- Carries the three ground wheels of one rubber track on a slope mower.
- Datum: ground under the middle roller, on the track's centre line.
- Roller: 120 mm diameter, axle at z 81.5, fixed. Idlers: 150 mm, axles at z 97. They work at x 309 and -301, and slide from 262 to 332 at both ends. Rims are 26 mm wide.
- Each axle set is 78.7 mm wide and is clamped from outside by bolts, through washers with 17 mm spigots.
- Tension nuts, M12, lie at x ±126, z 108, and must be reached with a spanner from the outboard side.
- The track's guide teeth run 27 mm either side of centre, up to z 46, and pass round the idlers at 51 mm radius.
- The chassis holds one side from x -215 to 222.
- One idler may take 2.35 kN. Mud and water. 1,600 a year.

A channel open at the bottom holds each axle at both ends and lets mud fall out. I fold it from 3.42 mm S235, 86 mm wide, 83 mm deep and 708 mm long. Inside it measures 79.2 mm, so the bolts draw the cheeks 0.5 mm together onto the axle set.

The rear idler at the end of its travel puts 276 N m on the beam where the chassis support ends. That is about 27 MPa; the wheels set the depth, not strength.

Slots 17.4 mm wide guide the spigots. Openings 33 mm wide in the top pass the rims. The top stops at x ±318, so that the guide teeth pass its ends. Two 57 mm windows, open into the top, give the spanner room.

The model, in build123d:

```python
"""Track beam. Origin on the ground under the middle roller, on the track's middle line; the tensioner windows are on the -y side."""

from build123d import *

SIDES = (-1, 1)  # the beam's two ends, along x
PLATE = 3.42
CARCASS = 11
TREAD = 11
IDLER_R = 75
ROLLER_R = 60
AXLE_Z = CARCASS + TREAD + IDLER_R
ROLLER = (0, AXLE_Z - IDLER_R + ROLLER_R - 0.5)
BEAM_WIDTH, BEAM_BOTTOM, BEAM_TOP, BEAM_END, BEAM_TOP_END = 86, 62, 145, 354, 318
SLOT_FROM, SLOT_TO, SLOT_WIDTH = 253, 341, 17.4
WINDOW_X = 128.5
WINDOW_WIDTH = 57
WINDOW_SILL = 91
WHEEL_SLOT, ROLLER_SLOT, IDLER_SLOT_FROM = 33, 100, 192


def bent(points, thickness, radius=None):
    """The section of folded sheet: points are the corners of one face, and the metal lies to their left."""
    radius, points = radius or thickness, [Vector(p) for p in points]
    ways = [(b - a).normalized() for a, b in zip(points, points[1:])]
    lefts = [Vector(-w.Y, w.X) for w in ways]
    edges = [Edge.make_line(points[k], points[k] + lefts[k] * thickness) for k in (0, -1)]
    for depth in (0, thickness):
        last = points[0] + lefts[0] * depth
        for corner, a, b, na, nb in zip(points[1:], ways, ways[1:], lefts, lefts[1:]):
            to_centre = radius + thickness if a.cross(b).Z > 0 else -radius
            centre = corner + (na + nb) * (to_centre / (1 + na.dot(nb)))
            arc = [centre + n * (depth - to_centre) for n in (na, (na + nb).normalized(), nb)]
            edges += [Edge.make_line(last, arc[0]), Edge.make_three_point_arc(*arc)]
            last = arc[2]
        edges.append(Edge.make_line(last, points[-1] + lefts[-1] * depth))
    face = Face(Wire.combine(edges)[0])
    return face if face.normal_at().Z > 0 else -face


half, end_r = BEAM_WIDTH / 2, AXLE_Z - BEAM_BOTTOM
with BuildPart() as beam:
    with BuildSketch(Plane.YZ):
        add(bent([(half, BEAM_BOTTOM), (half, BEAM_TOP), (-half, BEAM_TOP), (-half, BEAM_BOTTOM)], PLATE))
    extrude(amount=BEAM_END, both=True)
    with BuildSketch(Plane.XZ):
        with Locations((0, AXLE_Z)):
            SlotOverall(2 * BEAM_END, 2 * end_r)
            Rectangle(2 * BEAM_TOP_END, BEAM_TOP, align=(Align.CENTER, Align.MIN))
        with Locations(*[(s * (SLOT_FROM + SLOT_TO) / 2, AXLE_Z) for s in SIDES]):
            SlotOverall(SLOT_TO - SLOT_FROM, SLOT_WIDTH, mode=Mode.SUBTRACT)
        with Locations(ROLLER):
            Circle(SLOT_WIDTH / 2, mode=Mode.SUBTRACT)
    extrude(amount=half, both=True, mode=Mode.INTERSECT)
    with BuildSketch(Plane.XZ.offset(half)):
        with Locations(*[(s * WINDOW_X, WINDOW_SILL) for s in SIDES]):
            RectangleRounded(WINDOW_WIDTH, BEAM_TOP, 8, align=(Align.CENTER, Align.MIN))
    extrude(amount=-3 * PLATE, mode=Mode.SUBTRACT)
    with BuildSketch(Plane.XY.offset(BEAM_TOP)):
        with Locations(*[(s * WINDOW_X, 5) for s in SIDES]):
            RectangleRounded(WINDOW_WIDTH, BEAM_WIDTH, 8, align=(Align.CENTER, Align.MAX))
        RectangleRounded(ROLLER_SLOT, WHEEL_SLOT, 7)
        with Locations(*[(s * BEAM_END, 0) for s in SIDES]):
            RectangleRounded(2 * (BEAM_END - IDLER_SLOT_FROM), WHEEL_SLOT, 7)
    extrude(amount=-PLATE, mode=Mode.SUBTRACT)

result = beam.part
```
